The removable nose of a pipette controller holds a rubber pipette adapter and presses a disc filter against its seal above. Depths are measured down from the seat on the controller's head, which is 34 mm across. Below the seat stand a plain neck, 28.4 mm across and 2 mm long, to be covered, and then an external thread 28 x 2 from 2.1 to 7.7 mm. The filter is 25 mm across and fills the depth from 8 to 12 mm. The adapter hangs from there to 51.5 mm. Its ribs are 17.2 mm across at 21 mm depth and 15.4 at 42. Near its end it has a collar 14.6 mm across down to 49.7, then an 11.8 mm end that a fingertip must reach to push it out upward. Pulling a pipette brings 20 N. The nose is steamed at 121 °C for 20 minutes. Yearly quantity: 10,000.

Polypropylene stands repeated steam at 121 °C. The piece is injection moulded, with a core that unscrews from the thread.

From the wide end the inside narrows step by step down to the mouth, so everything loads from the top. The rim, 28.7 mm inside, slips over the neck. Below the thread, a ledge 1.2 mm wide catches the outer 1 mm of the filter and pushes it up as the cone is screwed home.

The sleeve below has a wall of 1.8 mm and tapers gently. The adapter's ribs are 0.1 mm larger in radius than the bore, enough to hold it, and the taper frees them after a short push. At the bottom the mouth closes to 12 mm. This leaves a shelf 1.3 mm wide under the adapter's collar, so a pull on the pipette is carried by the lip and not by friction. The outside runs from 34 mm, flush with the head, to 18 mm at the tip.

The model, in build123d:

```python
"""Cone."""

from build123d import *

HEAD_D = 34
PLAY = 0.1
COLLAR_END, TAPER_END, CONE_END, CONE_WALL, MOUTH_D = (16.3, -10), (10.4, -18.5), (9, -51.5), 1.8, 12
NECK_D = 28.4
NECK_L = 2
THREAD_D = 28
FILTER_D = 25
FILTER_TOP = -8
FILTER_T = 4
FILTER_BOTTOM, ADAPTER_END = FILTER_TOP - FILTER_T, CONE_END[1] + CONE_WALL


def cone_bore(z):
    """The radius inside the cone's sleeve."""
    (r0, z0), (r1, z1) = TAPER_END, CONE_END
    return r0 + (r1 - r0) * (z - z0) / (z1 - z0) - CONE_WALL


mouth, knee = NECK_D / 2 + 0.15, TAPER_END[1] + 0.6
with BuildPart() as cone:
    with BuildSketch(Plane.XZ) as section:
        Polygon((HEAD_D / 2, 0), (HEAD_D / 2 - 0.02, -1), COLLAR_END, TAPER_END, CONE_END, (MOUTH_D / 2 + 0.5, CONE_END[1]), (MOUTH_D / 2, CONE_END[1] + 0.6), (MOUTH_D / 2, ADAPTER_END),
                (cone_bore(ADAPTER_END), ADAPTER_END), (cone_bore(knee), knee), (FILTER_D / 2 - 1, FILTER_BOTTOM),
                (FILTER_D / 2 + 0.2, FILTER_BOTTOM), (FILTER_D / 2 + 0.5, FILTER_TOP - 1.5), (THREAD_D / 2, FILTER_TOP - 0.3),  # the ledge clamps the filter
                (THREAD_D / 2, -NECK_L - PLAY), (mouth, -NECK_L - PLAY), (mouth, 0), align=None)
        for corner, radius in (COLLAR_END, 2), (TAPER_END, 2), (CONE_END, 1.5):
            fillet(section.vertices().sort_by_distance(corner)[0], radius)
    revolve(axis=Axis.Z)

result = cone.part
```
